We need a short rail piece to carry the meeting edges of two solar modules on a roof, 1,000,000 a year.

Use the top face as datum. The module frames lie across it, 13.4 mm apart, and each wants at least 35 mm of rail under it. A clamp's foot, 7.1 mm long in the rail's direction, hooks under the lips of a central top slot: mouth 7.5 mm, lips 4.5 mm thick, then a room 15 mm wide and 9.3 mm high. It can pull up with 5.4 kN, shared by both lips.

From below, the roof's feet hold the rail by 1/4 inch T-bolts. They need a central slot with a 7.5 mm mouth and a room 15 mm wide and 5 mm high.

Stay within 100 x 30 x 36 mm and 110 g. It is outdoors for 25 years.

Both slots run the full length, so one extruded section does the work and each rail is just a saw cut. 6061-T6, anodised, suits the roof and the mass limit.

The section is 25 mm wide and 32 mm high. The upper slot's floor is 13.8 mm down and the lower slot's ceiling 24 mm down. The 10.2 mm between them is hollow, with 2.5 mm walls; filled in, it would add 25 g to a 96 g piece and break the limit.

Each top lip takes 2,700 N. At its root, outside the raised strip, the lip is 4.5 - 0.6 = 3.9 mm thick. Over the foot's own length that is 2,700 / (7.1 x 3.9) = 98 MPa in shear. Bending at the lip's root is higher and needs a pull test, also near the rail's end.

The frames rest on two strips beside the mouth, raised 0.6 mm and 13 mm wide over both. The lower lips are 3 mm thick. A groove 2 mm deep runs along each side and leaves 3 mm of wall beside the slot.

A length of 90 mm gives each frame 38 mm.

The part in build123d (millimetres):

```python
"""Rail."""

from build123d import *

RAIL_LENGTH = 90
RAIL_W = 25
RAIL_H = 32
RAIL_WALL = 2.5
RAIL_CORNER_R = 1.5
RAIL_EDGE_R = 0.4
LAND_W = 13
LAND_H = 0.6
SLOT_MOUTH = 7.5
SLOT_W = 15
SLOT_H = 9.3
LIP_T = 4.5
GROOVE_TOP = 7.5
GROOVE_H = 5.5
GROOVE_DEPTH = 2
BEAD_R = 0.4
BASE_LIP_T = 3  # a second slot, underneath, takes the T-bolts of the roof's feet
BASE_SLOT_H = 5


def corners(sketch, *points):
    return [sketch.vertices().sort_by_distance((*point, 0))[0] for point in points]


def rail_section():
    """The top lies on y = 0."""
    side = RAIL_W / 2
    groove = side - GROOVE_DEPTH
    groove_bottom = GROOVE_TOP + GROOVE_H
    slot_floor = LIP_T + SLOT_H
    base_lip = BASE_LIP_T - RAIL_H
    base_slot = base_lip + BASE_SLOT_H
    with BuildSketch(mode=Mode.PRIVATE) as section:
        Polygon((0, -RAIL_H), (side, -RAIL_H), (side, -groove_bottom), (groove, -groove_bottom), (groove, -GROOVE_TOP),
                (side, -GROOVE_TOP), (side, -LAND_H), (LAND_W / 2 + LAND_H, -LAND_H), (LAND_W / 2, 0), (SLOT_MOUTH / 2, 0),
                (SLOT_MOUTH / 2, -LIP_T), (SLOT_W / 2, -LIP_T), (SLOT_W / 2, -slot_floor), (0, -slot_floor), align=None)
        fillet(corners(section, (side, -LAND_H), (side, -RAIL_H)), RAIL_CORNER_R)
        fillet(corners(section, (side, -GROOVE_TOP), (side, -groove_bottom), (SLOT_MOUTH / 2, 0)), RAIL_EDGE_R)
        with Locations((groove, -GROOVE_TOP - GROOVE_H / 2)):
            Circle(BEAD_R)
        # The lower slot and the hollow
        Polygon((0, -RAIL_H), (SLOT_MOUTH / 2, -RAIL_H), (SLOT_MOUTH / 2, base_lip), (SLOT_W / 2, base_lip), (SLOT_W / 2, base_slot),
                (0, base_slot), align=None, mode=Mode.SUBTRACT)
        with Locations((0, base_slot + RAIL_WALL)):
            Rectangle(side - RAIL_WALL, -slot_floor - base_slot - 2 * RAIL_WALL, align=Align.MIN, mode=Mode.SUBTRACT)
        mirror(about=Plane.YZ)
    return section.sketch


with BuildPart() as rail:
    with BuildSketch(Plane.YZ):
        add(rail_section())
    extrude(amount=RAIL_LENGTH / 2, both=True)

result = rail.part
```
